This is the live axle of a hub-motor wheel on a hospital robot, 1,000 a year. Measure from the outboard face of the outboard bearing.

Inboard of that face come a 6001 bearing (12 x 28 x 8), an 8 mm spacer on the inner rings and a second 6001, ending at 24 mm. The axle must keep them together. A diametric magnet, 6 x 2.5 mm, turns with the axle; its face belongs at 30 mm, 2.9 mm from the angle sensor's board. Its field must not be disturbed.

Outboard, the rim's disc starts at 6 mm and is 4 mm thick, with a 12 mm bore and four countersunk M4 holes on a 26 mm circle. The rim also carries the motor's magnets. The fixed stator carrier, 40 mm across, ends level with the datum face.

The wheel carries 43 N, takes 30 N sideways at a tread 62.5 mm from the axis, and drives with up to 3.7 N m. Floors are mopped wet.

The magnet rules out ordinary steel, and mop water asks for stainless. 303 is austenitic, so it leaves the field alone, and it turns well. I turn the axle from bar and grind the journal to 12.01 mm for a light press in the inner rings.

A 16 mm shoulder, 0.6 mm high, bears on the outboard inner ring only and keeps the flange off the fixed carrier. Behind the second bearing a groove of 11.5 x 1.1 mm takes a circlip. The end has a pocket of 6.1 x 2.5 mm, so the magnet sits flush at 30 mm.

The flange is 36 mm across and 5.4 thick, with four M4 threads. The 3.7 N m goes from the magnets through the rim to the tyre, and doesn't cross these screws. They hold the rim against the side force, which tips it with 30 x 0.0625 = 1.9 N m. As the wheel turns, one screw at a time takes up to 1.9/(2 x 0.013) = 73 N of that, and with its quarter of the 30 N 81 N, which is little for an M4. A spigot of 11.96 mm centres the rim. The side force bends the journal with 1.9 N m, which is 11 MPa.

The part in FreeCAD (millimetres):

```python
"""Axle. Of austenitic steel, which leaves the field of the encoder's magnet alone.

Z points outboard; the outboard bearing's outboard face, from which the brief measures, lies at z = 3.
"""

import math
import FreeCAD as App
import Part
from FreeCAD import Vector


def sin(degrees):
    return math.sin(math.radians(degrees))


def cos(degrees):
    return math.cos(math.radians(degrees))


def ring(radius, count, first=0):
    return [(radius * cos(first + 360 * k / count), radius * sin(first + 360 * k / count)) for k in range(count)]


C = 0.5
RIM_DISC = 9
CARRIER_Z = (-21, -16, 3)
BEARING_6001 = (12, 28, 8)
AXLE_D, AXLE_FLANGE, AXLE_END, CLIP_D, CLIP_GROOVE = BEARING_6001[0], 36, -27, 11.5, 1.1  # groove to DIN 471
JOURNAL = AXLE_D + 0.01  # m5, ground
AXLE_OUTSIDE = [(AXLE_D - 2 * C, AXLE_END), (JOURNAL, AXLE_END + C), (JOURNAL, CARRIER_Z[2]), (16, CARRIER_Z[2]), (16, CARRIER_Z[2] + 0.6), (AXLE_FLANGE, CARRIER_Z[2] + 0.6)]
AXLE_PILOT = [(AXLE_D - 2 * C, RIM_DISC + 3 + C), (AXLE_D - 0.04, RIM_DISC + 3), (AXLE_D - 0.04, RIM_DISC)]
RIM_SCREWS = ring(13, 4, 45)
MAGNET, MAGNET_SEAT = (6, 2.5), 6.1


def peg(spot, d, z0, z1):
    """A round of diameter d from z0 up to z1."""
    return Part.makeCylinder(d / 2, z1 - z0, Vector(spot[0], spot[1], z0))


def turned(*profile):
    """A section of (diameter, z) corners, revolved about Z."""
    points = [Vector(d / 2, 0, z) for d, z in profile]
    section = Part.Face(Part.makePolygon(points + points[:1]))
    return section.revolve(Vector(0, 0, 0), Vector(0, 0, 1), 360)


def tube(inside, outside, z0, z1):
    return turned((inside, z0), (outside, z0), (outside, z1), (inside, z1))


axle = turned((0, AXLE_END), *AXLE_OUTSIDE, (AXLE_FLANGE, RIM_DISC), *AXLE_PILOT[::-1], (0, AXLE_PILOT[0][1]))
axle = axle.cut([tube(CLIP_D, 15, CARRIER_Z[0] - CLIP_GROOVE, CARRIER_Z[0]), peg((0, 0), MAGNET_SEAT, AXLE_END, AXLE_END + MAGNET[1])])
axle = axle.cut([peg(spot, 4, CARRIER_Z[2], RIM_DISC) for spot in RIM_SCREWS])  # M4

result = axle
Part.show(result)
```
